Rubber gas hose, 6.3 mm inside and 14 mm outside, is pushed over an 8 mm brass tail and must stay there for good, at 10 bar on test and with the daily tugging of a moving torch. Measured from the top of the union nut, which has to keep turning, the tail ends at 19 and has grooves 7 mm in diameter and 2 mm wide, the first ending at 1.5 and the others starting at 5, 9 and 13. Design the piece that holds the hose on; eight per machine make 24,000 a year.

A thin cup closed once by a press is quick to fit and can't work loose as a screwed clip can. It is blanked and drawn from C260 brass, which draws deeply and then holds its crimped shape. The wall is 0.5 mm and the length 18 mm.

On the 8 mm tail the hose swells to about 14.8 mm, so the cup's 15 mm bore slips over it. The middle is then crimped to a hexagon, 14.2 mm across flats, from 6 to 14 mm above the nut. This leaves 2.6 mm for a rubber wall of 3.4, a squeeze of 24 %, and presses it into the tail's grooves. Ramps of 2 mm at both ends avoid a cutting edge.

The cup's floor stands 1 mm clear of the nut. Its hole closes to 7 mm in the first groove, so the ferrule itself is locked to the tail.

CAD program (FreeCAD, mm):

```python
"""Ferrule. As crimped: a round cup that slips over the 6.3 x 14 hose on its tail, its middle closed to a hexagon that squeezes the hose's wall by 24 %. The top of the union nut is at z = 6."""

import FreeCAD as App
import Part
from FreeCAD import Vector

Z = Vector(0, 0, 1)
FERRULE_LOW = 7
FERRULE_TOP = 25
FERRULE_BORE = 15
FERRULE_WALL = 0.5
FERRULE_BEND = 1.5
CRIMP_AF = 14.2
CRIMP = (12, 20)
CRIMP_RAMP = 2
BARB_D = 7


def ferrule_form(inset, top):
    base = FERRULE_LOW + inset
    form = Part.makeCylinder(FERRULE_BORE / 2 + FERRULE_WALL - inset, top - base, Z * base)
    form = form.makeFillet(FERRULE_BEND - inset, [e for e in form.Edges if abs(e.CenterOfMass.z - base) < 1e-4])
    flat, (low, high) = CRIMP_AF / 2 - inset, CRIMP
    jaw = [(flat + 1, low - CRIMP_RAMP), (flat + 1, high + CRIMP_RAMP), (flat, high), (flat, low)]
    points = [Vector(x, -FERRULE_BORE / 2, z) for x, z in jaw]
    prism = Part.Face(Part.makePolygon(points + points[:1])).extrude(Vector(0, FERRULE_BORE, 0))
    for k in range(6):
        form = form.cut(prism.rotated(Vector(0, 0, 0), Z, 60 * k + 30))
    return form


ferrule = ferrule_form(0, FERRULE_TOP)
ferrule = ferrule.cut(ferrule_form(FERRULE_WALL, FERRULE_TOP))
ferrule = ferrule.cut(Part.makeCylinder(BARB_D / 2, FERRULE_WALL, Z * FERRULE_LOW))

result = ferrule
Part.show(result)
```
